A small pump in a mopping robot blows air into a removable water tank. We need the joint between the pump's hose and the tank.

Datum is the underside of the chassis wall above the tank. The wall is 2.5 mm thick and has a 7.0 mm hole. The hose comes from above and is 4 mm across. The tank's flat top is 1.5 mm below the datum. A valve sits flush in it, centred under the hole, with a flange 4.5 mm across that must stay uncovered. The tank slides in sideways, 90 mm along its rails, at every refill.

Pressure is 4 to 5 kPa in short bursts, with damp all round. The joint has to go in without tools or glue, and the tank must still slide easily. 60,000 a year.

The joint must grip a wall, hold a hose and seal on a sliding face. One soft silicone grommet, pressed in a rubber mould, does all three.

The body is 7.1 mm across in the 7.0 mm hole. A 10 mm flange stays below the wall, and a tapered collar, 8.8 mm at its widest, is pushed up through the hole and springs out above. The hose sticks 4 mm deep in a 3.6 mm bore and stops on a shoulder, where the bore narrows to 2.5 mm.

Below, a flared lip reaches 1.9 mm down, so the tank presses it by 0.4 mm. Its tip is 5.2 mm across inside and clears the 4.5 mm valve flange. The outside slopes, so the tank's edge pushes the lip up rather than folding it.

At 5 kPa the air lifts the lip with only 0.005 × 21 = 0.1 N, so light contact is enough. Wear from sliding is to be tested.

The model, in CadQuery:

```python
"""Air seal. A grommet in the chassis wall above the tank: the pump's hose sticks in it, and its lip presses on the tank. z = 0 is the wall's underside."""

import cadquery as cq

WALL = 2.5  # large mouldings
THIN = 2  # small mouldings and covers
TUNNEL_Z = 28
TANK_TOP = 24.5
TANK_LID_TOP = TANK_TOP + THIN

lip = TANK_LID_TOP - TUNNEL_Z - 0.4
seal = (
    cq.Workplane("XZ")
    .polyline([(1.25, WALL), (1.25, -0.4), (2.6, lip), (3.6, lip), (5, -0.6), (5, 0), (3.55, 0), (3.55, WALL), (4.4, WALL), (3.4, WALL + 4), (1.8, WALL + 4), (1.8, WALL)])
    .close()
    .revolve(360, (0, 0, 0), (0, 1, 0))
)

result = seal
```
